- Needed: the link between the two joints of a mechanical finger, 50 a year.
- Datum: the rear pivot. The front pivot is 29 mm ahead, parallel. Both take a bought post with a 4 mm barrel, 13 mm long between 8.5 mm heads; tightening must not pinch the joint.
- Rear neighbour: hub 8.4 wide, radius 5. Its 3.4 mm fin reaches 11.4 ahead, and its underside, 5.6 below the pivot from 7.5 to 11.4 ahead, must stop the straight finger. The joint bends 90°.
- Front neighbour: hub 8.4 wide, radius 4, and shoulders that stop at the front pivot's plane, 5.6 to 6.5 above it. The joint bends 75°.
- At full bend both neighbours offer stop faces sloping 28° to this part's length.
- Two 0.6 mm lines pass 2.4 either side of centre, 4.5 below the rear pivot (5.5 at full bend) and 3.2 below the front one, and must stay free.
- An elastic ring, 6.1 wide over its strands, stretches between the neighbours above the pivots and is changed from above.
- Knock: 25 N sideways or upward, 55 ahead.

The lines need a way below and the ring must be reached from above, so the part is two cheeks joined by a floor on the palm side. I sinter it in PA12, lying on one cheek, and ream each pivot through both cheeks in line, snug at 4.0 mm.

The width is 12.8 mm, 0.2 less than the barrel, so the screw seats on the barrel. The cheeks are 3.3 thick with a 6.2 channel between. Round the pivots they are thinned from inside to 2 mm, which gives the 8.4 hubs 0.2 a side. A side knock of 1,375 N mm then puts 127 N on each rear ear, about 19 MPa in its bore.

The floor's top lies 5.6 below the pivots, where the fin lands. In the straight finger the lines clear its rear end by about 1.1, at full bend by about 0.4. Both its ends are rounded to radius 2, because the lines come close as the joints bend. Bevels of 28° at both ends of the palm side meet the closing stops.

The part in build123d (millimetres):

```python
"""Middle segment."""

from math import cos, radians, sin, tan
from build123d import *

LINK = 29  # first pivot to second
BARREL_L = 13  # a stock length
POST_PLAY = 0.1  # under each head, so that the screw seats on the barrel
WIDTH = BARREL_L - 2 * POST_PLAY
CHEEK = 3.3
CHANNEL = WIDTH - 2 * CHEEK
EAR_R, EAR_GAP = 5.2, 0.4
SCOOP_R = EAR_R + EAR_GAP
EAR_T, SIDE_GAP = 2, 0.2  # the ears are thinned from inside, so that a long hub takes a side knock
HUB_W = WIDTH - 2 * (EAR_T + SIDE_GAP)
BACK, BELLY = 6.5, 9.8  # above and below the pivots
BEVEL = 28  # palm-side bevels: the closing stops
EDGE_R = 0.5
LEAD_IN = 0.3
POST_D = 4
REAM_STOCK = 0.01  # the pivot bores sinter small, so they are drawn just under size and then reamed to it
FLOOR_TOP, FLOOR_LIP_R = -5.6, 2  # the line runs clear of the floor at every angle, and both its ends are fully round
HEEL_X = 7.2  # under each ear the full cheek ends this far short of the pivot


def polar(radius, angle):
    return Vector(radius * cos(radians(angle)), radius * sin(radians(angle)))


def bevel_line(side):
    """Where a cheek's bevel leaves the ear, and where it meets the belly; side 1 at the first pivot, -1 at the second."""
    start = polar(EAR_R, BEVEL - 90)
    corner = start - polar((BELLY + start.Y) / sin(radians(BEVEL)), BEVEL)
    return [Vector(side * p.X, p.Y) for p in (start, corner)]


def pivot_bore(diameter, length, x=0):
    """A bore across the finger, with a lead-in at each mouth."""
    r, half = (diameter - REAM_STOCK) / 2, length / 2
    with BuildSketch() as section:
        with Locations((x, 0)):
            Polygon((0, -half), (r + LEAD_IN, -half), (r, LEAD_IN - half), (r, half - LEAD_IN), (r + LEAD_IN, half), (0, half), align=None)
    return Solid.revolve(section.face(), 360, Axis((x, 0, 0), (0, 1, 0)))


front = [p - Vector(LINK, 0) for p in bevel_line(-1)]
bores = [pivot_bore(POST_D, WIDTH, x) for x in (0, -LINK)]
keel = bevel_line(1)[1]
lip_x = keel.X + (BELLY + FLOOR_TOP) / tan(radians(BEVEL))
with BuildSketch() as floor:
    Polygon((lip_x, FLOOR_TOP), (-LINK - lip_x, FLOOR_TOP), front[1], keel, align=None)
    fillet(floor.vertices().group_by(Axis.Y)[-1], FLOOR_LIP_R)
with BuildPart() as middle:
    # Cheeks, with an ear round each pivot
    with BuildSketch(Plane.XZ):
        Polygon((0, 0), (0, BACK), (-LINK, BACK), (-LINK, 0), *front, *bevel_line(1)[::-1], align=None)
        with Locations((0, 0), (-LINK, 0)):
            Circle(EAR_R)
    extrude(amount=WIDTH / 2, both=True)
    flanks = middle.faces().filter_by(Plane.XZ).edges()
    fillet([e for e in flanks if e.length > BACK - EAR_R + 0.1], EDGE_R)
    # The channel between them leaves a floor on the palm side
    with BuildSketch(Plane.XZ):
        with Locations((-LINK / 2, 0)):
            Rectangle(2 * LINK, 4 * BELLY)
        add(floor.sketch, mode=Mode.SUBTRACT)
    extrude(amount=CHANNEL / 2, both=True, mode=Mode.SUBTRACT)
    # Room for the hubs, inside the ears; the floor's round lips stay whole
    with BuildSketch(Plane.XZ):
        with Locations((0, 0), (-LINK, 0)):
            Circle(SCOOP_R)
            Polygon((-SCOOP_R, 0), (-HEEL_X, -BELLY), (HEEL_X, -BELLY), (SCOOP_R, 0), align=None)
        add(floor.sketch, mode=Mode.SUBTRACT)
    extrude(amount=HUB_W / 2 + SIDE_GAP, both=True, mode=Mode.SUBTRACT)
    add(bores, mode=Mode.SUBTRACT)

result = middle.part
```
